- Lower half of a conduit clamp on a robot's elbow, where a harness divides.
- Datum: the clamp's middle on the elbow's flat pad. The conduit's axis runs along x, 24 mm above the pad, where the upper half meets this part.
- From −x comes a 28 mm conduit; a 21 mm one goes on toward +x.
- Four motor leads, 8, 7, 7 and 6 mm across, leave downward through a 26 mm hole in the pad. The wall there is about 13 mm thick, of cast metal.
- M6 threads lie in the pad at y = ±22. Their screws run in steel sleeves, 8 mm outside, that take the clamping force.
- The elbow moves all day, so the conduits must not slip, nor the leads chafe.
- Yearly need: 120.

Two conduit sizes and a downward branch meet in one small block. Printed PA12 makes that in one piece; a plain two-part mould could too, as all the hollows open straight up or down, but it would not pay at 120 a year.

The block is 56 × 62 × 24 mm. Half-round beds of 27.4 and 20.4 mm grip the two conduits, each 0.6 mm under size, so they hold by squeeze. The steel sleeves stand in 8.3 mm holes and keep the screws from creeping into the nylon.

A slot, 44 × 24 mm, cut down through the beds gives the leads room to turn down. It leaves nearly 6 mm of wall to the sleeve holes, and a 2.5 mm floor. Of each bed only the outer 6 mm stay whole, so the grip is short, and a pull on both conduits must still show that it holds.

A spout, 25.6 mm outside and 16 mm long, lines the pad's hole right through its wall, so no lead touches the casting's edge. Its 22 mm bore has 380 mm² for about 156 mm² of leads, which leaves them loose. The leads bend away over the spout's lower rim into the elbow, and a square edge could chafe them there, so its inner edge is rounded to 1 mm. That leaves 0.8 mm of the 1.8 mm wall flat.

CAD program (FreeCAD, mm):

```python
"""Branch saddle."""

import FreeCAD as App
import Part
from FreeCAD import Vector

X, Y, Z = Vector(1, 0, 0), Vector(0, 1, 0), Vector(0, 0, 1)
LEAD_IN = 0.5

HOSE, HOSE_GRIP = 21, 0.6
TRUNK = 28
SADDLE = (56, 62, 24)
SADDLE_CAP_SEAT = 11
SADDLE_SCREWS = [(0, -22), (0, 22)]
SADDLE_HOLE = 22
SADDLE_SLOT = 44
CLAMP_SLEEVE = (6.4, 8, SADDLE[2] + SADDLE_CAP_SEAT)
SPOUT, SADDLE_FLOOR = (26, 16), 2.5  # the spout lines the hole by which the cables enter the elbow
SPOUT_ROUND = 1  # on its lower inner edge, over which they bend away


def slot_prism(length, width, z, height):
    """A slot along x, of this overall length."""
    r = width / 2
    c = length / 2 - r
    wire = Part.Wire([
        Part.LineSegment(Vector(-c, -r, z), Vector(c, -r, z)).toShape(),
        Part.Arc(Vector(c, -r, z), Vector(c + r, 0, z), Vector(c, r, z)).toShape(),
        Part.LineSegment(Vector(c, r, z), Vector(-c, r, z)).toShape(),
        Part.Arc(Vector(-c, r, z), Vector(-c - r, 0, z), Vector(-c, -r, z)).toShape(),
    ])
    return Part.Face(wire).extrude(Z * height)


def hose_bed(body, z, ahead):
    """Cuts the bed of the trunk, and on the +x side that of the conduit which goes on."""
    for side, d in ((-1, TRUNK), (1, ahead)):
        body = body.cut(Part.makeCylinder((d - HOSE_GRIP) / 2, SADDLE[0], Vector(0, 0, z), X * side))
    return body


def hose_saddle(ahead):
    length, width, height = SADDLE
    body = Part.makeBox(length, width, height, Vector(-length / 2, -width / 2, 0))
    uprights = [e for e in body.Edges if e.BoundBox.ZLength > height / 2]
    body = body.makeFillet(6, uprights)
    for x, y in SADDLE_SCREWS:
        body = body.cut(Part.makeCylinder((CLAMP_SLEEVE[1] + 0.3) / 2, height + 2, Vector(x, y, -1)))
    return hose_bed(body, height, ahead)


saddle = hose_saddle(HOSE)
saddle = saddle.cut(slot_prism(SADDLE_SLOT, SADDLE_HOLE + 2, SADDLE_FLOOR, SADDLE[2]))
saddle = saddle.fuse(Part.makeCylinder((SPOUT[0] - 0.4) / 2, SPOUT[1], Vector(0, 0, -SPOUT[1])))

r = SADDLE_HOLE / 2
saddle = saddle.cut(Part.makeCylinder(r, SADDLE_FLOOR + SPOUT[1], Vector(0, 0, -SPOUT[1])))
saddle = saddle.cut(Part.makeCone(r, r + LEAD_IN, LEAD_IN, Vector(0, 0, SADDLE_FLOOR - LEAD_IN)))
saddle = saddle.removeSplitter()

inner_edge = [
    e for e in saddle.Edges
    if isinstance(e.Curve, Part.Circle)
    and abs(e.Curve.Radius - r) < 1e-4
    and abs(e.Curve.Center.z + SPOUT[1]) < 1e-4
]
saddle = saddle.makeFillet(SPOUT_ROUND, inner_edge)

result = saddle
Part.show(result)
```
